When a magnetic switch on a gripper is replaced, the new one should find the old place without fresh adjustment. This small part marks that place.

- It sits in the switch's own slot: round, 4.3 across, straight, 50 long, closed at the top and open at the bottom.
- The slot breaks out at the front in a mouth 3.1 wide.
- The switch is 4 round, comes up from below and butts against the part.
- It must be set at any height, then hold against a firm push by hand.
- Only the mouth is reachable with a key.
- It must not disturb the field of a magnet that passes 10 to 20 mm behind the slot.
- The mouth lies 3.5 back from the body's front face; nothing may stand past that face.
- One a gripper, 600 a year.

The slot is round, so a turned pin fills it: 4.2 mm in a 4.3 slot, free to slide to any height. Aluminium 6061 leaves the magnet's field alone, and black anodising protects it.

To lock it, an M2 thread goes across the pin, 3.5 mm from one end, facing the mouth. A set screw 4 mm long bears on the slot's back wall and presses the pin against the two lips of the mouth. It must be of A2 stainless steel, since the usual hardened steel is magnetic and would sit right beside the switch. The screw ends 0.5 mm outside the mouth, well behind the front face. The mouth is 3.1 wide, so a small key reaches the screw but the pin cannot come out.

The pin is 15 long, which keeps it from tilting in its 0.1 mm of play when the switch is pushed against it. Small chamfers at both ends let it start easily from below. The hole is drilled and tapped in a jig, since turning cannot reach it.

The model, in CadQuery:

```python
"""Switch stop."""

import cadquery as cq

M2_D = 2
SMALL_LEAD_IN = 0.3
STOP_D = 4.2
STOP_LENGTH = 15
STOP_SCREW_AT = 3.5

screw_hole = (
    cq.Workplane("XZ")
    .center(0, STOP_SCREW_AT)
    .circle(M2_D / 2)
    .extrude(STOP_D, both=True)
)

stop = (
    cq.Workplane("XY")
    .circle(STOP_D / 2)
    .extrude(STOP_LENGTH)
    .edges("%CIRCLE")
    .chamfer(SMALL_LEAD_IN)
    .cut(screw_hole)
)

result = stop
```
